In the linkage that tilts a rock breaker's hammer, a pair of flat links ties the cylinder's rod end back to the arm. 80 are needed a year.

- Pin centres are 500 mm apart. Each 60 mm pin sits in a steel boss, 92 outside, that is welded into the link.
- The cylinder pushes with up to 155 kN. At the end of its stroke 0.79 of that pulls on the pair, so about 61 kN on each link. When it pulls, the links are pressed with about half as much.
- The hammer's bracket swings in the same plane. At the end of travel its round shoulder, of 76 radius, has its centre 320 along from the arm's pin and 138 beside the line between the pins.
- Stones strike the linkage, and mud packs round it.

This is a tension bar with one tight spot: the bracket's shoulder comes within 138 - 76 = 62 mm of the centreline. The eyes need a radius of 60 to leave 14 mm of plate round each boss. A link of that width all along would pass the shoulder by only 2 mm, which packed mud would fill. So I waist it to 72 between the eyes, and the gap becomes 26.

The plate is S355, 31.75 thick. The waist then carries 61,000 / (72 × 31.75) = 27 MPa. Beside the boss holes it is 70, even if the welded boss carries nothing.

It is plasma cut, with 25 mm curves from waist to eye and a 0.5 chamfer on its outline. The boss holes are 92.4, for an easy fit before welding. Plasma can't hold that: if its cut leans by only 1 degree, the hole is 1.1 wider at one face than at the other. So the holes are cut to 88 and then bored to size. The head at the rod's end has two corners.

CAD program (build123d, mm):

```python
"""Side link."""

import math
from functools import cache
from build123d import *

T32 = 31.75
WELD_GAP = 0.4  # on the diameter, where a boss or tube is set into a cut hole
BREAK = 0.5  # chamfer on the cut edges of large plates that lie open to the hand; small plates are tumbled
COLLAR_D = 92
LINK_L = 500
LINK_R = 60
LINK_WAIST = 36
LINK_CORNERS = [(LINK_L + 45, 6, 25), (LINK_L - 10, 58, 25)]


def polar(origin, length, angle):
    return origin[0] + length * math.cos(math.radians(angle)), origin[1] + length * math.sin(math.radians(angle))


def heading(a, b):
    return math.degrees(math.atan2(b[1] - a[1], b[0] - a[0]))


def radius(item):
    return item[2] if len(item) > 2 else 0


def runs(path):
    """The straights (start, end, heading) of a line that is laid round circles like a belt; a negative radius turns right."""
    found = []
    for a, b in zip(path, path[1:]):
        way = heading(a, b) + math.degrees(math.asin((radius(a) - radius(b)) / math.dist(a[:2], b[:2])))
        found.append((polar(a, radius(a), way - 90), polar(b, radius(b), way - 90), way))
    return found


def turn_between(before, after, r):
    """Degrees that a line turns on a circle of signed radius r."""
    return math.copysign(math.copysign(1, r) * (after[2] - before[2]) % 360, r)


def belt_edges(path):
    straights = runs(path)
    found = [Edge.make_line(*straights[0][:2])]
    for circle, before, after in zip(path[1:], straights, straights[1:]):
        if r := radius(circle):
            middle = polar(circle, r, before[2] + turn_between(before, after, r) / 2 - 90)
            found.append(Edge.make_three_point_arc(before[1], middle, after[0]))
        found.append(Edge.make_line(*after[:2]))
    return found


def outline(path):
    """The face inside a closed line."""
    return Face(Wire(belt_edges([*path, path[0], path[1]])[: -1]))


UP = (0, 0, 1)


def drill(holes):
    """Yields the cutters for holes, in place; each ends in the drill's point."""
    for hole in holes:
        r, full = hole.d / 2, max(hole.tap, hole.d) / 2
        half = [(0, 0), (full, 0), *([(full, hole.thread), (r, hole.thread)] if hole.tap else []), (r, hole.depth), (0, hole.depth + 0.6 * r)]
        cutter = Solid.revolve(Face(Wire.make_polygon([(x, 0, z) for x, z in half])), 360, Axis.Z)
        yield Plane(hole.at, z_dir=hole.along) * cutter


def sink(holes):
    if holes:
        add(list(drill(holes)), mode=Mode.SUBTRACT)


def break_edges(part):
    """Chamfers all cut edges, on both faces, of the plate that is being built."""
    chamfer(part.edges().filter_by(Plane.XY), BREAK)


def open_plate(path, t, bores=(), holes=()):
    """A cut plate with the edges of its outline broken; its bores take welded bosses or tubes."""
    with BuildPart() as part:
        with BuildSketch():
            add(outline(path))
        extrude(amount=t)
        break_edges(part)
        for x, y, d in bores:
            stub((x, y, 0), UP, d, t, Mode.SUBTRACT)
        sink(holes)
    return part.part


def stub(at, along, d, length, mode=Mode.ADD):
    """Adds a cylinder to the part that is being built."""
    add(Solid.make_cylinder(d / 2, length, Plane(at, z_dir=along)), mode=mode)


@cache
def make_side_link():
    neck = 25
    along = math.sqrt((LINK_R + neck) ** 2 - (LINK_WAIST + neck) ** 2) + 12
    below, above = ([(x, side * (LINK_WAIST + neck), -neck) for x in (along, LINK_L - along)] for side in (-1, 1))
    return open_plate([(0, 0, LINK_R), *below, (LINK_L, 0, LINK_R), *LINK_CORNERS, *above[::-1]], T32, [(x, 0, COLLAR_D + WELD_GAP) for x in (0, LINK_L)])


result = make_side_link()
```
